- Goes behind a slotted 4 mm aluminium plate, under the nut that clamps a gripper.
- Nut: thin M10 × 1, 16 mm across flats, on a 10 mm shank; clamp force 3 kN.
- Two plates use the same part. One has 12.5 mm slots, where a guide on the front already centres the shank. The other has 15.5 mm slots, where that guide is loose and the shank must be centred from behind.
- The front guide fills 2.5 mm of the slot's depth. The slots' rear edges are square.
- An air block stands 11 mm from the shank's axis on one side.
- The gripper can be turned to any angle before clamping.
- Needed: 2,400 a year.

One washer has to serve two slot widths, so it works either way up. It is a disc 21 mm across and 1.5 mm thick with a boss of 15.2 mm.

- **12.5 mm slot:** the flat side lies on the plate and the boss takes the nut. About 100 mm² bears, at 30 MPa.
- **15.5 mm slot:** turned over, the boss sits in the slot with 0.3 mm of play and centres the shank. About 53 mm² bears, at 57 MPa, which the aluminium stands.

The boss is 1.3 mm high. With the front guide's 2.5 mm it fills 3.8 mm of the plate's 4, so the two never meet and the clamp stays tight. The disc's 10.5 mm radius clears the air block by 0.5 mm.

Everything is round, so it is turned and parted off from stainless 303 bar, with a 10.2 mm hole for the shank.

CAD program (build123d, mm):

```python
"""Gripper washer."""

from build123d import *

TALL_SLOT = 15.5
BREAK = 0.3
SLOT_PLAY = 0.3
PILOT_L = TALL_SLOT - SLOT_PLAY
SHANK_HOLE, WASHER_D = 10.2, 21
GRIPPER_WASHER_T, GRIPPER_WASHER_H = 1.5, 2.8  # in a 12.5 mm slot its boss takes the nut; turned over, it centres shank and front guide in a 15.5 mm slot
ON_BASE = (Align.CENTER, Align.CENTER, Align.MIN)

with BuildPart() as part:
    Cylinder(WASHER_D / 2, GRIPPER_WASHER_T, align=ON_BASE)
    Cylinder(PILOT_L / 2, GRIPPER_WASHER_H, align=ON_BASE)
    chamfer(part.faces().sort_by(Axis.Z)[-1].edges(), BREAK)
    Hole(SHANK_HOLE / 2)

result = part.part
```
